- Hangs a safety laser scanner at a vehicle's corner, aimed 45° outward. Two per vehicle, at opposite corners half a turn apart: 100 a year.
- Origin: axis of a 35 square steel post, at floor level; x points out to the vehicle's side, y to its middle, mm.
- The post's face at x 17.5 has M5 threads at y 6, heights 240 and 284.
- The scanner's axis is at (30.5, -82), and it looks along (1, -1). Its flat back is 46 behind the axis.
- The back has M5 threads at heights 240 and 284, on the centre line and 28 from it on the side away from the post. Its plug is on that side too, 20 from the line at height 262.
- Room: heights 214 to 310, under a cover.
- Scanner 1.2 kg; jolts of 3 g.

Two flat faces at 45° have to be joined, so a strip with a single bend is enough. It is 3 mm S235, laser-cut and powder-coated. One bend also keeps the aim dependent on one angle only.

The short leg lies on the post's outer face. The long one, about 73 to the bend's corner, passes behind the scanner and ends 14 beyond its outer row of screws. The strip stands 80 high, from 220 to 300, which takes both rows with 16 to 20 of metal beyond them.

At 3 g the scanner pulls with 35 N, 46 in front of its back. The rows are 44 apart, so each takes 35 x 46 / 44 = 37 N, little for M5 screws. A 12 hole lets the plug's lead through. The same piece, turned half round, serves the opposite corner.

CAD program (FreeCAD, mm):

```python
"""Scanner hanger, drawn in place at the vehicle's rear right corner.
The origin is the vehicle's middle, at floor level; the post's axis stands at (205, -310). The axes point as in the brief."""

import math
import FreeCAD as App
import Part
from FreeCAD import Vector

POST_X = 205
POST_Y = 310
POST_BAR = 35
SCANNER_X, SCANNER_Y, SCANNER_BACK = 235.5, 392, 46
HANGER_T, HANGER_Z, HANGER_SCREW_Z, SCANNER_SCREW_AT = 3, (220, 300), (240, 284), (0, 28)
CLEAR = {2.5: 2.9, 3: 3.4, 4: 4.5, 5: 5.5, 6: 6.6, 8: 9, 10: 11, 12: 13}
X_WAY = Vector(1, 0, 0)


def round_upright(shape, point, radius):
    """Fillet the upright edge that stands at point."""
    edges = [e for e in shape.Edges
             if e.BoundBox.ZLength > 1
             and math.hypot(e.CenterOfMass.x - point.x, e.CenterOfMass.y - point.y) < 0.01]
    return shape.makeFillet(radius, edges)


def folded(path, t, r, z0, z1):
    """Sheet of thickness t that lies left of path, bent to the right at inside radius r."""
    start, knee, tip = [Vector(x, y, z0) for x, y in path]
    a, b = (knee - start).normalize(), (tip - knee).normalize()
    left_a, left_b = Vector(-a.y, a.x, 0), Vector(-b.y, b.x, 0)
    far_knee = knee + (left_a + left_b) * (t / (1 + a.dot(b)))
    points = [start, knee, tip, tip + left_b * t, far_knee, start + left_a * t]
    sheet = Part.Face(Part.makePolygon(points + [start])).extrude(Vector(0, 0, z1 - z0))
    sheet = round_upright(sheet, knee, r)
    return round_upright(sheet, far_knee, r + t)


HANGER_SCREW_Y = -6
SCANNER_SCREWS, SCANNER_PLUG = [(-y, z) for y in SCANNER_SCREW_AT for z in HANGER_SCREW_Z], (-20, 262)
SCANNER_ORIGIN = Vector(SCANNER_X, -SCANNER_Y, 0)
SCANNER_WAY = Vector(1, -1, 0).normalize()
SCANNER_SIDE = Vector(1, 1, 0).normalize()


def scanner_point(depth, side, z):
    return SCANNER_ORIGIN + SCANNER_WAY * depth + SCANNER_SIDE * side + Vector(0, 0, z)


x, back = POST_X + POST_BAR / 2, SCANNER_BACK + HANGER_T
tip = scanner_point(-back, -42, 0)
knee = (x, tip.y + x - tip.x)
hanger = folded([(x, -POST_Y + POST_BAR / 2), knee, (tip.x, tip.y)], HANGER_T, 3, *HANGER_Z)

bores = [Part.makeCylinder(CLEAR[5] / 2, HANGER_T + 2, Vector(x - 1, -POST_Y - HANGER_SCREW_Y, z), X_WAY)
         for z in HANGER_SCREW_Z]
bores += [Part.makeCylinder(CLEAR[5] / 2, HANGER_T + 2, scanner_point(-back - 1, side, z), SCANNER_WAY)
          for side, z in SCANNER_SCREWS]
bores.append(Part.makeCylinder(12 / 2, HANGER_T + 2, scanner_point(-back - 1, *SCANNER_PLUG), SCANNER_WAY))
hanger = hanger.cut(bores)

result = hanger.Solids[0]
Part.show(result)
```
